Soft silicone hoses of 4 mm bore bring wash liquid to a microplate washer's needle head and take waste away, and each joins the acetal head through one of these parts. The head's side face has an M5 x 0.8 thread 9.2 mm deep, with a recess 7.4 mm wide and 0.8 mm deep round its mouth for a 5 x 1 mm O-ring; the wall of the head's cradle comes within 7 mm of the axis, and its floor lies 6.2 mm below the axis of the part that feeds. One part feeds eight needles of 0.5 mm bore and the other drains eight of 0.9 mm, so 2,000 are needed a year; they meet buffer, water and 70% ethanol, and a hand pushing a hose on may press with 22 N in any direction.

With a hole through an M5 thread, little wall remains, and a hand may push the end sideways. The weakest place is the thread relief, 3.88 mm outside and 2.5 mm inside. At 22 N on the tip, 14 mm away, it sees 22 x 14 / 4.7 mm³ = 65 MPa. That is safe in 316 stainless steel, which also stands the salt in buffers. The part is round throughout but for a knurl, which the lathe makes too, so it is turned.

The 2.5 mm bore has 4.9 mm², three times the area of the eight dispense bores. It is slightly less than the 5.1 mm² of the suction needles, so there it adds some resistance.

The barb's crest is 4.8 mm across and stretches the hose by 20%. A collar 9 mm wide and 4 mm high gives the fingers a hold and stays 2.5 mm clear of the cradle's wall and 1.7 mm clear of its floor. A smooth rim would slip in wet fingers, so it has a straight knurl of 36 grooves, 0.3 mm deep, and measures 9 mm over the crests. At the grooves' roots the collar is still 8.4 mm wide, so it covers the O-ring's recess and lands on the head's face, which squeezes the ring by 20% and no more.

CAD program (OpenSCAD, mm):

```openscad
// Head barb.

$fn = 96;

NIPPLE = [5, 0.8, 8];  // thread diameter, pitch, length
RELIEF = [-0.5, -2];
KNURL_D = 9;
KNURL_H = 4;
KNURL_GROOVES = 36;  // straight knurl, 0.8 from groove to groove
KNURL_DEPTH = 0.3;
BARB_L = 8;
BARB_BORE = 2.5;

// Outside of a thread with its relief, from the tip to the shoulder.
function port_shank(d, pitch, length) =
    let (r = d / 2, neck = d / 2 - 0.7 * pitch)
    [
        [r - 0.5, -length],
        [r, 0.5 - length],
        [r, RELIEF[1]],
        [neck, RELIEF[1]],
        [neck, RELIEF[0]],
        [r, RELIEF[0]],
        [r, 0]
    ];

// Outside of a barb for hose of 4 mm bore, from its root to its tip.
function barb(z) = [
    [2.5, z],
    [2.05, z + 3.3],
    [2.4, z + 3.7],
    [2, z + BARB_L]
];

// Grooves of the collar's knurl, which measures KNURL_D over its crests.
module knurl() {
    for (i = [0 : KNURL_GROOVES - 1])
        rotate(i * 360 / KNURL_GROOVES)
            translate([KNURL_D / 2, 0, -1])
                linear_extrude(height = KNURL_H + 2)
                    circle(r = KNURL_DEPTH, $fn = 4);
}

module nipple() {
    difference() {
        rotate_extrude()
            polygon(concat(
                [[BARB_BORE / 2, -NIPPLE[2]]],
                port_shank(NIPPLE[0], NIPPLE[1], NIPPLE[2]),
                [[KNURL_D / 2, 0], [KNURL_D / 2, KNURL_H]],
                barb(KNURL_H),
                [[BARB_BORE / 2, KNURL_H + BARB_L]]
            ));
        knurl();
    }
}

nipple();
```
